- Upper case of a pupils' control unit, held in the hand or set on a robot. Origin at the middle of the underside, z up.
- Circuit board: 74 × 89 with corners of 5 radius, top at z 8.1, four holes at (±32, ±39.5). A floor plate closes the unit below; screws come up through both.
- Keypad: 42 across at (0, −6), with a flange 46 across and 1.2 thick to be trapped under the roof. Its top stands at z 22.1.
- Display: 34 × 20 module at (0, 30), glass at z 19.5, visible area 30 × 16.
- Sockets, sill at z 7.9. Both x sides: y −27.5 (7 wide), −15, −0.5, 14, 28 (11 wide), 5.5 high. −y side: x −21 (10 × 11.5), −8.5 (12 × 8), 6.5 (15 × 8), and a USB-C plug body of 12.35 × 6.5 at x 22.3, z 9.75. +y side: x ±17.5 (17 × 7), 0 (12 × 8).
- 1,500 a year.

Seventeen sockets, a keypad and a display all need openings in one small shell. Moulding forms them in one shot, with slides for the side walls, and ABS suits a thing that gets dropped.

The case is 80 × 95 × 21.5 mm with 2 mm walls, which leaves about 1 mm round the board. The corners have 8 mm radii and the top edge is rounded by 2.5 mm, for the hand.

The roof's underside is at z 19.5, where the display's glass lies. The 42.4 mm keypad hole is smaller than the pad's flange, so the pad cannot be pulled out. Between that hole and the display's window 6.8 mm of roof remain.

Four posts hang from the roof to the board's top face, so the screws clamp board and floor together. Their 1.8 mm pilots take 2.2 mm tapping screws. The USB-C window is 13 × 7 mm, so that the plug's body passes into the wall.

The part in CadQuery (millimetres):

```python
"""Controller case."""

import math
import cadquery as cq

DRAFT = 0.7
PILOT_S = 1.8
SIDES = (1, -1)

BOX_L = 80
BOX_W = 95
BOX_H = 21.5
BOX_WALL = 2
BOX_BOARD_Z = 6.5
BOX_SCREWS = [(32, 39.5), (32, -39.5), (-32, 39.5), (-32, -39.5)]
BOX_SEAM = 3.2  # a groove runs round the top, this far from the edge
KEYPAD_AT = (0, -6)
KEYPAD_D = 42
DISPLAY_AT = (0, 30)
SIDE_PORTS = [(-27.5, 7), (-15, 11), (-0.5, 11), (14, 11), (28, 11)]  # y, width
POWER_PORTS, BOX_USB = [(-21, 10, 11.5), (-8.5, 12, 8), (6.5, 15, 8)], 22.3  # x, width, height: jack, 12 V, USB host
DATA_PORTS = [(-17.5, 17, 7), (0, 12, 8), (17.5, 17, 7)]


def rect(x0, x1, y0, y1, r):
    return (
        cq.Sketch()
        .push([((x0 + x1) / 2, (y0 + y1) / 2)])
        .rect(x1 - x0, y1 - y0)
        .reset()
        .vertices()
        .fillet(r)
    )


def usb_window(x, board_top):
    """Wide enough for the moulded body of a USB-C plug, 12.35 x 6.5, to reach the socket."""
    return rect(x - 6.5, x + 6.5, board_top + 1.65 - 3.5, board_top + 1.65 + 3.5, 1)


def box_plan(inset=0.0):
    return rect(-BOX_L / 2 + inset, BOX_L / 2 - inset, -BOX_W / 2 + inset, BOX_W / 2 - inset, 8 - inset)


def box_skin(t):
    return (
        cq.Workplane("XY", origin=(0, 0, -t))
        .placeSketch(box_plan(t))
        .extrude(BOX_H, taper=DRAFT)
        .faces(">Z")
        .edges()
        .fillet(max(2.5 - t, 0.5))
    )


def window(sketch, plane, start, side):
    """A cutter through one wall, from start outward."""
    return cq.Workplane(plane).workplane(offset=side * start).placeSketch(sketch).extrude(side * (80 - start))


case = box_skin(0).cut(box_skin(BOX_WALL))

# groove round the top
seam = cq.Workplane("XY", origin=(0, 0, BOX_H - 0.3))
groove = (
    seam.placeSketch(box_plan(BOX_SEAM)).extrude(0.3, taper=-10)
    .cut(seam.placeSketch(box_plan(BOX_SEAM + 0.6)).extrude(0.3, taper=10))
)
case = case.cut(groove)

# screw bosses, with drafted pilot holes that are PILOT_S across half way down
boss_z = BOX_BOARD_Z + 1.6
bosses = (
    cq.Workplane("XY", origin=(0, 0, boss_z))
    .pushPoints(BOX_SCREWS)
    .circle(4.6 / 2)
    .extrude(BOX_H - 1 - boss_z, taper=-DRAFT)
)
pilot_depth = BOX_H - 4 - BOX_BOARD_Z
pilots = (
    cq.Workplane("XY", origin=(0, 0, BOX_BOARD_Z))
    .pushPoints(BOX_SCREWS)
    .circle((PILOT_S + pilot_depth * math.tan(math.radians(0.55))) / 2)
    .extrude(pilot_depth, taper=0.55)
)
case = case.union(bosses).cut(pilots)

# keypad and display openings
top = cq.Workplane("XY", origin=(0, 0, 15))
case = case.cut(top.center(*KEYPAD_AT).circle((KEYPAD_D + 0.4) / 2).extrude(10))
case = case.cut(top.placeSketch(rect(-15, 15, DISPLAY_AT[1] - 8, DISPLAY_AT[1] + 8, 1.5)).extrude(10))

# windows in the walls toward +x and -x, each row in a shallow recess
floor = BOX_BOARD_Z + 1.4
for s in SIDES:
    for y, w in SIDE_PORTS:
        case = case.cut(window(rect(y - w / 2, y + w / 2, floor, floor + 5.5, 0.5), "YZ", BOX_L / 2 - 2.6, s))
    case = case.cut(window(rect(-34, 36, floor - 1.5, floor + 9, 1.5), "YZ", BOX_L / 2 - 0.6, s))

# windows in the walls toward -y and +y
for ports, s in ((POWER_PORTS, 1), (DATA_PORTS, -1)):
    for x, w, h in ports:
        case = case.cut(window(rect(x - w / 2, x + w / 2, floor, floor + h, 0.5), "XZ", BOX_W / 2 - 2.6, s))
case = case.cut(window(usb_window(BOX_USB, BOX_BOARD_Z + 1.6), "XZ", BOX_W / 2 - 2.6, 1))

result = case
```
